This is the white front cover of a round indoor robot, 60 a year, hiding a mast and leads and taking knocks from bags and trolleys. Measured from the robot's vertical axis and the floor, it stands over a skirt of 280 mm radius that ends at 350 mm, meets a half ring at each side (radius 272 to 280, height 351 to 399, top edge bevelled by 6 mm), and runs up to a hood that starts at 1,000 mm, 212 mm wide, with the same radii and bevel. Inside, a mounting rib and a speaker housing of 272 mm radius are bonded to it, and a camera housing enters it by a round-ended spigot of 91.6 × 21.2 mm, centred at 846.5 mm; it must come off in one piece.

The neighbours set an outer radius of 280 mm and an inner one of 272 mm, so the cover is 8 mm thick. That also leaves 2 mm of square edge beside the 6 mm bevel.

Sixty a year does not pay for a mould. I keep the whole cover on one cylinder, so that a flat ABS sheet can be heated and draped over a simple former; a router then cuts the bevel.

The foot is a half ring up to 399 mm. From it the sides sweep up with a 125 mm radius, which avoids a sharp inner corner where a knock would start a crack. Above that they lean in by 2° to meet the hood at 212 mm.

A 1 mm gap is left to skirt and hood, and the side joints have 0.1° at each edge. The camera opening is 94 × 22 mm in the flat sheet. Once bent, its inner edges are 92.2 mm apart, which leaves the spigot 0.3 mm at each end and 0.4 mm above and below: still a loose fit, so the camera housing can be lined up while its adhesive sets.

CAD program (CadQuery, mm):

```python
"""Spine cover."""

import math
import cadquery as cq

BASE_R = 280
SEAM = 0.1  # half of a gap between base covers, degrees
SHOULDER_Z = (351, 399)
SHOULDER_T = 8
RIM = 6  # bevel of the white rim
WAIST_R = BASE_R - SHOULDER_T
SPINE_TOP, SPINE_HALF, SPINE_LEAN, KNEE_R = 999, 106, 2, 125
EYE_Z = 844
EYE_OPENING = (94, 22, EYE_Z + 2.5)  # width and height in the flat sheet, and height of its middle; takes the camera housing's spigot


def sin(a):
    return math.sin(math.radians(a))


def cos(a):
    return math.cos(math.radians(a))


def tan(a):
    return math.tan(math.radians(a))


def window(w, h, r, z, depth):
    """What a slot cut in the flat becomes in a bent sheet whose middle has radius r: its ends point at the axis."""
    spread = 2 * math.tan(w / 2 / r)
    inside = cq.Plane(origin=(depth - r, 0, z), xDir=(0, -1, 0), normal=(-1, 0, 0))
    return (
        cq.Workplane(inside)
        .slot2D((r - depth) * spread, h)
        .workplane(offset=2 * depth)
        .slot2D((r + depth) * spread, h)
        .loft(ruled=True)
    )


KNEE_Z = SHOULDER_Z[1] + KNEE_R * (1 - sin(SPINE_LEAN))  # where the spine's straight edge ends
KNEE_Y = SPINE_HALF + (SPINE_TOP - KNEE_Z) * tan(SPINE_LEAN) + KNEE_R * cos(SPINE_LEAN)  # where its sweep has become level


def flank():
    """All that lies beside the spine and above the shoulder, on one side."""
    z = SHOULDER_Z[1] + KNEE_R
    middle = 225 + SPINE_LEAN / 2
    start_y = KNEE_Y - KNEE_R * cos(SPINE_LEAN)
    top = SPINE_TOP + 20
    return (
        cq.Workplane("YZ")
        .moveTo(start_y, KNEE_Z)
        .threePointArc(
            (KNEE_Y + KNEE_R * cos(middle), z + KNEE_R * sin(middle)),
            (KNEE_Y, SHOULDER_Z[1]),
        )
        .lineTo(BASE_R + 20, SHOULDER_Z[1])
        .lineTo(BASE_R + 20, top)
        .lineTo(start_y - (top - KNEE_Z) * tan(SPINE_LEAN), top)
        .close()
        .extrude(BASE_R + 20, both=True)
    )


def on_rim(edge):
    """Whether an edge lies on the outer face, along the spine's sides or the shoulder."""
    points = edge.positions([0, 0.5, 1])
    outer = all(abs(math.hypot(p.x, p.y) - BASE_R) < 0.01 for p in points)
    return outer and SHOULDER_Z[1] - 0.01 < points[1].z < SPINE_TOP - 1


side = flank()
spine = (
    cq.Workplane("XZ")
    .moveTo(WAIST_R, SHOULDER_Z[0])
    .rect(SHOULDER_T, SPINE_TOP - SHOULDER_Z[0], centered=False)
    .revolve(180 - 2 * SEAM, (0, 0, 0), (0, 1, 0))
    .rotate((0, 0, 0), (0, 0, 1), 90 + SEAM)
    .cut(side)
    .cut(side.mirror("XZ"))
)
spine = spine.edges().filter(on_rim).chamfer(RIM)
spine = spine.cut(window(*EYE_OPENING[:2], BASE_R - SHOULDER_T / 2, EYE_OPENING[2], SHOULDER_T))

result = spine
```
